- Upper face of a welded box boom, and the floor for equipment near its tip.
- Datum: middle of the root end; distances run toward the tip.
- Two side webs, outer faces 600 apart, support it from below. The root plate is at 0 and the tip plate at 2430.
- Hose frame: two feet at 230 left and right, each with M8 bolts at 2117 and 2337.
- Wire reel post: 268 to the right, looking toward the tip, M8 bolts at 1922 and 2006, on a foot 60 wide. The full reel weighs about 35 kg and hangs 89 to the side of the post.
- The inside of the boom cannot be reached.
- 12 a year, used indoors.

Since nobody can hold a nut inside the boom, the plate itself must take the threads. At 9.53 mm an M8 gets 1.2 diameters. The reel's offset makes 35 × 9.81 × 0.089 = 31 N m. Its foot tips over an edge 30 mm from the bolts, which puts about 0.5 kN on each, and that is light for the thread.

The plate is a plain rectangle, 600 by 2430 mm, that covers both webs to their outer faces. Water and flux then run off the edge and not into a seam.

I use S355, laser cut, then drill and tap the six holes. The thickness is more than bending needs, but it keeps the plate flat under the feet and through the welding.

The model, in CadQuery:

```python
"""Boom top."""

import cadquery as cq

T10 = 9.53
T25 = 25.4
SIDES = (-1, 1)

SADDLE_Y = (-270, 430)
BOOM_W = 600
BOOM_L = 2430
ROOT_Y = SADDLE_Y[0] - 2 * T25
HOOP_X = 230
HOOP_Y = -2380
HOOP_SPAN = 335
HOOP_MID, HOOP_BOLTS = HOOP_Y - HOOP_SPAN / 2, [(0, -110), (0, 110)]
REEL_POST_X = -268
REEL_Y = -2285
REEL_BOLTS = [(0, -42), (0, 42)]

hoop_holes = [(s * HOOP_X + x, HOOP_MID - ROOT_Y + y) for s in SIDES for x, y in HOOP_BOLTS]
reel_holes = [(REEL_POST_X + x, REEL_Y - ROOT_Y + y) for x, y in REEL_BOLTS]

result = (
    cq.Workplane("XY")
    .center(0, -BOOM_L / 2)
    .rect(BOOM_W, BOOM_L)
    .extrude(T10)
    .faces(">Z")
    .workplane(origin=(0, 0, T10))
    .pushPoints(hoop_holes + reel_holes)
    .hole(8)
)
```
